Sealing the rear of a servo motor to IP65, this part closes a housing bore of 63 mm, 11 mm deep, and comes off whenever the position sensor is serviced; 4,000 a year are needed. From the housing's rear face and the shaft axis, four M4 screws at 24 mm radius (68, 112, 240 and 300 degrees) run forward to threads 35 mm inside, and their pull also clamps the rear bearing's support. The 36.5 mm sensor ends 2 mm inside the face, a 2.5 mm dowel stands out by 2 mm at 26 mm across and 30 mm up, and a connector's lever begins 10.3 mm behind the face.

An A380 casting gives outline, lip and screw bosses in one shot; only the pilot and joint face are turned.

The plate is 4 mm thick and the screw heads stay short of the lever. A 62.96 mm pilot reaches 5.5 mm into the bore. Its 60.6 mm groove squeezes a 1.5 mm O-ring by 20%. The lip is hollow to 54 mm, which clears the sensor.

The screws pass through the sealed space, so each has a 10 mm counterbore, 1.5 mm deep, for a sealing washer. A 4 mm boss inside makes up the lost thickness. The dowel hole fixes the angle, which clearance holes alone would leave loose. An O-ring sticks with age, so two 6 mm notches outside the seal let a screwdriver lift the cover.

The model, in build123d:

```python
"""Rear cover.

z runs rearward along the shaft axis from the motor's front flange face, so the housing's rear face lies at z = 181; x is across and y is up.
Names ending in _S are stations on z. AXIS_Z and SHOULDER_Z are heights above the motor's underside.
"""

import functools
import math
from build123d import *

SIZE = 70
HALF = SIZE / 2
AXIS_Z = HALF
STOCK = 0.5  # on the machined faces of die castings
LEAD = 0.5  # lead-in chamfers
CAST_R = 0.8  # inside corners of die castings
CLEAR = {3: 3.4, 4: 4.5}
MOUNT_PCD_IN = 75
DOWEL_D = 2.5
PILOT_D = 63
PILOT_PLAY = 0.04
ORING_GROOVE_D = 60.6
ORING_GROOVE_W = 2.15
REAR_ORING_S = 178.5
HOUSING_END_S = 181
BARREL_AT, BARREL_SAG, BARREL_R = 11.7, 2.5, 100
FLUTE = 23.5
SCALLOP_D = 9
SCALLOP_LIP = 30
SHOULDER_Z = 71
COVER_T = 4
COVER_LIP_S, COVER_LIP_D, COVER_BOSS_S, COVER_BOSS_D = 175.5, 54, 177, 9
COVER_SCREW_R, COVER_SCREW_ANGLES = 24, (68, 112, 240, 300)  # the upper pair, which the lever uncovers in turn
COVER_DOWEL, COVER_DOWEL_H = (26, 30), 2
PRY_AT, PRY_W, PRY_H = [(31, 18, 0), (31, -18, 270)], 6, 1.5  # floor, offset and side of two notches for a screwdriver, outside the seal
COVER_CBORE_D = 10
COVER_CBORE_H = 1.5


def polar(r, angle):
    return r * math.cos(math.radians(angle)), r * math.sin(math.radians(angle))


def turn(point, angle):
    x, y, *rest = point
    c, s = polar(1, angle)
    return (x * c - y * s, x * s + y * c, *rest)


def both_sides(points):
    """A closed outline from its half on +y, listed from front to rear."""
    return [(x, -y, *r) for x, y, *r in points] + points[::-1]


def corners(points):
    """For each corner (x, y[, radius]) of a closed outline: where its arc starts and ends, its centre, and whether it turns left."""
    out = []
    for before, corner, after in zip(points[-1:] + points, points, points[1:] + points[:1]):
        p, radius = complex(*corner[:2]), corner[2] if len(corner) > 2 else 0
        a, b = p - complex(*before[:2]), complex(*after[:2]) - p
        a, b = a / abs(a), b / abs(b)
        bend = math.atan2((b / a).imag, (b / a).real)
        reach = radius * math.tan(abs(bend) / 2)
        centre = p - a * reach + a * 1j * math.copysign(radius, bend)
        out.append((*[(q.real, q.imag) for q in (p - a * reach, p + b * reach, centre)], bend > 0))
    return out


def outline(points, plane=Plane.XY):
    """A sketch from corners (x, y[, radius])."""
    path = corners(list(points))
    with BuildSketch(plane) as sketch:
        with BuildLine():
            for (start, end, centre, left), following in zip(path, path[1:] + path[:1]):
                if start != end:
                    RadiusArc(start, end, math.dist(start, centre) * (-1 if left else 1))
                if math.dist(end, following[0]) > 1e-6:
                    Line(end, following[0])
        make_face()
    return sketch.sketch


def oblong(x0, x1, half, r=0):
    return both_sides([(x0, half, r), (x1, half, r)])


def level(z):
    return Plane.XY.offset(z)


def revolved(profile):
    """A solid of revolution about z from corners (radius, z[, fillet])."""
    with BuildPart() as part:
        revolve(outline(profile, Plane.XZ), axis=Axis.Z)
    return part.part


def tube(bore, d, z0, z1):
    return revolved([(bore / 2, z0), (d / 2, z0), (d / 2, z1), (bore / 2, z1)])


def bolt_circle(r, angles):
    return [polar(r, a) for a in angles]


BOLT_IN = polar(MOUNT_PCD_IN / 2, 45)
WAIST = HALF - BARREL_SAG


def flute():
    """The upper right flute of the motor's section, anticlockwise, scalloped round the mounting bolt."""
    r, half = SCALLOP_D / 2, (45 + SCALLOP_LIP) / 2
    x, y = (a + b for a, b in zip(BOLT_IN, polar(r / math.cos(math.radians(half)), 225 + half)))
    lip = x + (FLUTE - y) / math.tan(math.radians(SCALLOP_LIP))
    return [(lip, FLUTE, 2), (x, y, r), (y, x, r), (FLUTE, lip, 2)]


def lower_section():
    """The barrelled lower half of the motor's section, anticlockwise from the left."""
    quarter = [(HALF, BARREL_AT, BARREL_R), (WAIST, FLUTE, 1), *flute(), (FLUTE, WAIST, 1), (BARREL_AT, HALF, BARREL_R)]
    return [turn(p, angle) for angle in (180, 270) for p in quarter]


def motor_section(right, crease=3):
    """The whole section: barrelled up to a crease at the height of the flutes, then through these corners of its upper right."""
    right = [(HALF, BARREL_AT, BARREL_R), (WAIST, FLUTE, crease), *right]
    return right + [(-x, y, r) for x, y, r in right[::-1]] + lower_section()


def pilot_profile(face, end, middle):
    """A turned pilot with its O-ring groove, from its shoulder to its end."""
    r, way = (PILOT_D - PILOT_PLAY) / 2, math.copysign(1, end - face)
    near, far = middle - way * ORING_GROOVE_W / 2, middle + way * ORING_GROOVE_W / 2
    return [(r, face), (r, near), (ORING_GROOVE_D / 2, near), (ORING_GROOVE_D / 2, far), (r, far), (r, end - way * LEAD), (r - LEAD, end)]


def pry_notches(grow=0.0):
    with BuildPart() as part:
        for floor, y, side in PRY_AT:
            notch = [turn((px, py + y, r), side) for px, py, r in oblong(floor - grow, HALF + 3, PRY_W / 2 + grow, 1)]
            extrude(outline(notch, level(HOUSING_END_S - 1)), PRY_H + 1 + grow, taper=5)
    return part.part


@functools.cache
def cover_casting():
    face, back, lip = HOUSING_END_S - STOCK, HOUSING_END_S + COVER_T, COVER_LIP_S - STOCK
    with BuildPart() as part:
        extrude(outline(motor_section([(WAIST, SHOULDER_Z - AXIS_Z, 2)]), level(face)), back - face, taper=2)
        fillet(part.edges().group_by(Axis.Z)[-1], 0.7)
        add(pry_notches(), mode=Mode.SUBTRACT)
        add(revolved([(COVER_LIP_D / 2, lip), (PILOT_D / 2 + 0.4, lip), (PILOT_D / 2 + 0.7, face), (PILOT_D / 2, back - 1), (0, back - 1), (0, HOUSING_END_S + 1), (COVER_LIP_D / 2 - 0.5, HOUSING_END_S + 1)]))
        add(revolved([(0, lip), (COVER_LIP_D / 2, lip), (COVER_LIP_D / 2 - 0.5, HOUSING_END_S, 0.8), (0, HOUSING_END_S)]), mode=Mode.SUBTRACT)
        add(bosses(bolt_circle(COVER_SCREW_R, COVER_SCREW_ANGLES), COVER_BOSS_D, HOUSING_END_S, COVER_BOSS_S))
        with BuildSketch(level(back)):
            with Locations(*bolt_circle(COVER_SCREW_R, COVER_SCREW_ANGLES)):
                Circle(COVER_CBORE_D / 2)
        extrude(amount=-COVER_CBORE_H, taper=10, mode=Mode.SUBTRACT)
    return part.part


def bosses(points, d, z0, z1, taper=3, blend=CAST_R):
    """Drafted bosses, blended into a wall at z0, d across at their end z1."""
    root, sunk = d / 2 + abs(z1 - z0) * math.tan(math.radians(taper)), z0 - math.copysign(0.4, z1 - z0)
    with BuildPart() as part:
        with Locations(*points):
            add(revolved([(0, sunk), (root + 1.2 * blend, sunk), (root + 1.2 * blend, z0), (root, z0, blend), (d / 2, z1), (0, z1)]))
    return part.part


back = HOUSING_END_S + COVER_T
with BuildPart() as part:
    add(cover_casting())
    add(revolved([(0, back + 1), (SIZE, back + 1), (SIZE, HOUSING_END_S), *pilot_profile(HOUSING_END_S, COVER_LIP_S, REAR_ORING_S), (0, COVER_LIP_S)]), mode=Mode.INTERSECT)
    with Locations(*bolt_circle(COVER_SCREW_R, COVER_SCREW_ANGLES)):
        add(tube(0, CLEAR[4], COVER_LIP_S, back), mode=Mode.SUBTRACT)
    with Locations((*COVER_DOWEL, HOUSING_END_S)):
        add(tube(0, DOWEL_D + 0.1, 0, COVER_DOWEL_H + 0.3), mode=Mode.SUBTRACT)

result = part.part
```
